A small drone shows its state by a lamp on the underside of its main board, and this part brings that light out through the belly. Measured upward from the belly's outer face, the belly wall is 1 mm thick and has a round-ended window of 7 x 1.8 mm; the board's underside is at 7 mm, and the lamp, centred over the window, takes the last 1.3 mm with its clearance. The part goes in from inside, must not fall out or push in, and should keep grit out. It carries no load. Temperatures run from -10 to 45 °C, and 20,000 are needed a year.

Light has to cross nearly 6 mm between the lamp and the outside, so one clear piece does the work of both window and light guide. It is moulded in PC.

The foot, 6.9 x 1.7 mm, fills the window with 0.05 mm to spare all round and ends flush with the belly. Above it a 9 x 4 mm flange, 1.2 mm thick, lies on the inside of the wall. It stops the lens from falling out, and gives a bonding face that closes the window against grit and holds it against a push from outside.

From the flange a 6 x 1.6 mm bar rises to 5.6 mm, which leaves 1.4 mm below the board for the lamp. The bar has 1° of draft, and the mould parts through the flange, so both ends draw straight out.

CAD program (CadQuery, mm):

```python
"""Status lens."""

import cadquery as cq

WALL = 1.0
BELLY = 4
MAIN_Z = 11


def slot(length, width, inset=0.0):
    r = min(length, width) / 2 - 0.05
    return (
        cq.Sketch()
        .rect(length - 2 * inset, width - 2 * inset)
        .vertices()
        .fillet(r - inset)
    )


def make_status_lens():
    lens = (
        cq.Workplane("XY", origin=(0, 0, WALL))
        .rect(9, 4)
        .extrude(1.2)
        .edges("|Z")
        .fillet(1)
    )
    foot = cq.Workplane("XY").placeSketch(slot(7, 1.8, inset=0.05)).extrude(WALL)
    light_pipe = (
        cq.Workplane("XY", origin=(0, 0, 2 * WALL))
        .placeSketch(slot(6, 1.6))
        .extrude(MAIN_Z - BELLY - 1.4 - 2 * WALL, taper=1)
    )
    return lens.union(foot).union(light_pipe)


result = make_status_lens()
```
